Design the lower skin of a small unmanned aircraft's right wing panel; 24 a year. Datum is the root end's trailing edge, x forward, y outboard.

- The panel is 1,430 mm long. Its chord falls from 350 to 230 mm and the trailing edge runs 70 mm forward.
- The underside is flat to 78% of the chord, then curves up to the leading edge. It meets the upper skin in the plane through both edges, 4° to the flat.
- Ribs are bonded inside, and foam out to y 997.
- Six M6 screws pass: at x 90, y 214, 363 and 417, and at x 218, y 160, 363 and 417. A 3 mm lead passes at x 192, y 375.5.
- A servo filling x 172 to 222, y 1,084 to 1,122 must come out downward. Its cover has screws at x 178 and 218, y 1,065.5 and 1,158.5.
- The aileron turns about x 138 from y 1,004 to the tip. Its axis lies 13.1 mm above the skin's inside at the inner end and 10 mm at the tip, and its nose radius falls from 13.9 to 10.8 mm.

Air load is 1.1 kPa at 4 g. Rain and petrol reach it.

At 24 a year a 1.43 m panel can't pay for an injection tool, so the skin is vacuum-formed from ABS and routed. It is only about 20 mm deep and has no undercut, which suits forming. The hollow side lies on the tool, so the face that the ribs are bonded to is the accurate one. Petrol attacks ABS, so the outside relies on its paint.

The wall is 1 mm. Alone it would buckle, but the bonded foam, and the ribs further out, support it against 1.1 kPa.

Screw holes are 7 mm for M6, which leaves room for the panel's bonding errors. There are six, one for each screw: the full pattern of eight would leave two open, at x 90, y 160 and at x 218, y 214, and let rain and petrol into the wing. The lead gets a 9 mm hole. The servo opening is 54 × 84 mm with 5 mm corners, enough to tilt the servo and its arm out, and four 3 mm holes take the cover's screws.

The aileron's bay is cut back to x 145.5. That leaves at least 1.2 mm between the skin's front edge and the turning nose, and about 0.6 mm in the rounded corner at the bay's inner end. The bay's corner has a 3.5 mm radius so that no crack starts there.

The model, in build123d:

```python
"""Right lower skin, drawn outside up in the plane through both edges, from the root end's trailing edge.
The stations below count y from the aircraft's middle, 100 mm inboard of that datum."""

import math
from functools import cache
from build123d import *

BOND = 0.1
ROOT_Y, TIP_Y = 100, 1530
ROOT_CHORD, TIP_CHORD, TIP_SWEEP = 350, 230, 70
INCIDENCE = 4
FLOOR = 20  # inside of the flat lower skin
SKIN = 1.0
FLAT = math.tan(math.radians(INCIDENCE))
LOWER = [(0, 0), (0.26, 0.26 * FLAT), (0.52, 0.52 * FLAT), (0.78, 0.78 * FLAT), (0.9, 0.9 * FLAT), (1, 0.04), (1, 0)]
PANEL_GAP = 0.4
LAUNCH_Y, BOOM_Y = 287, 490
HARD_X = (90, 218)
HARD_PITCH = 54
BOOM_LOOM_X = 192
BOOM_LOOM_OFF = 14.5
BOOM_LOOM_D = 9
AILERON_X = 138
AILERON_FROM = 1104
COVE = 6.5
COVE_CORNER = 3.5
HATCH_X, HATCH_Y, HATCH_L, HATCH_W, HATCH_LAP = 198, 1212, 54, 84, 9  # servo hatch


def corners(length, width):
    return [(i * length / 2, j * width / 2) for i in (-1, 1) for j in (-1, 1)]


def profile(half, chord, offset=0.0):
    """Control points of one side of an aerofoil, moved outward by offset."""
    points = [Vector(a * chord, h * chord) for a, h in half]
    normals = [Vector(a.Y - b.Y, b.X - a.X).normalized() for a, b in zip(points, points[1:])]
    return [p + (m + n) * (offset / (1 + m.dot(n))) for p, m, n in zip(points, [normals[0], *normals], [*normals, normals[-1]])]


def curves(points):
    return [Edge.make_bezier(*points[:4]), Edge.make_bezier(*points[3:])]


def skin_foil(half, chord, wall):
    """The wire round the wall of one side of an aerofoil."""
    inner, outer, tail = profile(half, chord), profile(half, chord, wall), Vector(-wall, 0)
    lines = [(inner[-1], outer[-1]), (outer[0], tail), (tail, inner[0])]
    return Wire([*curves(inner), *curves(outer), *(Edge.make_line(a, b) for a, b in lines)])


def glue_line():
    """Trims a half shell back from the plane on which it meets the other."""
    split(bisect_by=Plane.XY.offset(0.8 * BOND))


def span_plane(y, x=0.0):
    return Plane.XZ.offset(-y).location * Pos(x, 0)


def trailing(y):
    return TIP_SWEEP * (y - ROOT_Y) / (TIP_Y - ROOT_Y)


def chord_at(y):
    return ROOT_CHORD + (TIP_CHORD - ROOT_CHORD) * (y - ROOT_Y) / (TIP_Y - ROOT_Y)


CHORD_PLANE = Pos(0, 0, FLOOR) * Pos(0, ROOT_Y, 0) * Rot(0, -INCIDENCE, 0) * Rot(-math.degrees(TIP_SWEEP * FLAT / (TIP_Y - ROOT_Y)), 0, 0)
HATCH_SCREWS = [(HATCH_X + x, HATCH_Y + y) for x, y in corners(HATCH_L - 14, HATCH_W + HATCH_LAP)]
BOOM_LOOM = (BOOM_LOOM_X, BOOM_Y - BOOM_LOOM_OFF)
STUDS = [(HARD_X[0], HARD_PITCH / 2), (HARD_X[1], -HARD_PITCH / 2)]  # staggered: one screw at each x, where the boom has two
SKIN_BOLTS = [*((x, LAUNCH_Y + y) for x, y in STUDS), *((x, BOOM_Y + s * HARD_PITCH / 2) for x in HARD_X for s in (-1, 1))]


def panel_loft(ring, start, end):
    """A ruled body between two span stations, in the chord plane's axes."""
    cosine = math.cos(math.radians(INCIDENCE))
    return Solid.make_loft([span_plane(y - ROOT_Y, trailing(y) * cosine) * ring(chord_at(y)) for y in (start, end)], ruled=True)


def on_chord_plane(x, y, z=FLOOR):
    return (CHORD_PLANE.inverse() * Pos(x, y, z)).position


AILERON_CUT = {"upper": on_chord_plane(AILERON_X + COVE + 1, AILERON_FROM - 1, FLOOR + 26), "lower": on_chord_plane(AILERON_X + COVE + 1, AILERON_FROM - 1)}
LOWER_OPENINGS = [(*tuple(on_chord_plane(x, y))[:2], *size) for (x, y), size in
                  [((HATCH_X, HATCH_Y), (HATCH_L, HATCH_W, 5)), (BOOM_LOOM, (BOOM_LOOM_D, BOOM_LOOM_D, BOOM_LOOM_D / 2)), *((at, (7, 7, 3.5)) for at in SKIN_BOLTS), *((at, (3, 3, 1.5)) for at in HATCH_SCREWS)]]


def opening(x, y, length, width, radius):
    with Locations((x, y)):
        Circle(radius) if length == width == 2 * radius else RectangleRounded(length, width, radius)


def wing_skin(half, cut, openings=()):
    """A skin with its hollow side down, as it comes off the tool."""
    with BuildPart() as part:
        add(panel_loft(lambda chord: skin_foil(half, chord, SKIN), ROOT_Y + PANEL_GAP, TIP_Y - PANEL_GAP))
        glue_line()
        with BuildSketch():
            opening(cut.X - 100, cut.Y + 250, 200, 500, COVE_CORNER)
            for size in openings:
                opening(*size)
        extrude(amount=60, both=True, mode=Mode.SUBTRACT)
    return part.part


@cache
def make_right_lower_skin():
    return wing_skin(LOWER, AILERON_CUT["lower"], LOWER_OPENINGS)


result = make_right_lower_skin()
```
